A bottom is needed for a filtration manifold that stands on a wet bench. In mm from its middle (x), front (y) and the bench (z):

The housing's underside is at z 10 and measures 410 by 154, open but for flanges 20 wide along the front and rear. It has M4 nuts at x 0 and ±150, y 12 and 142; folding lets the rear ones shift in y. Above z 44 the housing overhangs to y 176.

Four rubber feet, 20 across and 8 high, take M4 screws. The manifold weighs 66 N. 40 N pressed down at y 180 must not tip it, and one rear foot may carry 60 N.

Pump hose joints lie above x -190 to -174, -56 to -40 and 78 to 94, y 99 to 114. Leaks there must show on the bench, and the pumps need air. Make 1,000 a year.

Two things shape this plate: the load behind the housing, and leaks that must be seen. It is laser cut from 2 mm DC01, left flat and powder coated.

Feet inside the 154 mm deep underside would stand at least 36 mm ahead of the load. Two ears, 24 mm wide, carry the rear feet at y 163, under the overhang. The 40 N then acts 17 mm behind them, so the weight need act only 40 x 17 / 66 = 10 mm ahead of them. An ear under 60 N sees 60 x 10 / 16 mm³ = 38 MPa at its root.

Nine slots of 40 x 3 mm, three under each pump's hose joints, let leaks out and air in.

The front screw holes are round, 4.5 mm. The rear ones are slots 7.5 mm long in y, which take up the spread of the housing's bends. The feet screw into nuts pressed into the plate.

The part in CadQuery (millimetres):

```python
"""Base plate. x and y are as in the brief; z runs up from the plate's underside, 8 mm above the bench."""

import cadquery as cq

LENGTH = 410
DEPTH = 176
STEP_Y = 154
SHEET = 1.5
PLATE = 2
PITCH = 134
M4_CLEAR = 4.5
CLINCH_D = 5.4
FOOT_X, EAR_W = 182, 24  # the rear feet stand on ears under the overhang
FEET = [(x, y) for x in (-FOOT_X, FOOT_X) for y in (25, DEPTH - 13)]
BASE_SCREWS = [(x, y) for x in (-150, 0, 150) for y in (12, STEP_Y - 12)]
VENT_L, VENT_W, VENT_PITCH = 40, 3, 8
MOUNT_L = 20
BRACKET_Y = DEPTH - SHEET - MOUNT_L
PUMP_W = 31
PUMP_FOOT = 5
PORT_X = 8
PORT_BOSS = 3
PUMP_X = -48
PUMP_Y = BRACKET_Y - PLATE - PUMP_FOOT - PUMP_W
PORT_ROOT = PUMP_Y - PORT_BOSS

plate = (
    cq.Workplane("XY")
    .pushPoints([(0, STEP_Y / 2)])
    .rect(LENGTH - 2 * PLATE, STEP_Y - PLATE)
    .extrude(PLATE)
    .edges("|Z")
    .fillet(2)
)
ears = (
    cq.Workplane("XY")
    .pushPoints([(-FOOT_X, STEP_Y), (FOOT_X, STEP_Y)])
    .rect(EAR_W, 2 * (DEPTH - STEP_Y) - PLATE)
    .extrude(PLATE)
    .edges("|Z")
    .fillet(8)
)

result = (
    plate.union(ears)
    .pushPoints(FEET)
    .circle(CLINCH_D / 2)
    .cutBlind(PLATE)
    .pushPoints(BASE_SCREWS[::2])
    .circle(M4_CLEAR / 2)
    .cutBlind(PLATE)
    .pushPoints(BASE_SCREWS[1::2])  # slots take up the spread of the housing's bends
    .slot2D(M4_CLEAR + 3, M4_CLEAR, 90)
    .cutBlind(PLATE)
    .center(PUMP_X + PORT_X, PORT_ROOT - VENT_PITCH)
    .rarray(PITCH, VENT_PITCH, 3, 3)  # under the pumps: air in, leaks out
    .slot2D(VENT_L, VENT_W)
    .cutBlind(PLATE)
)
```
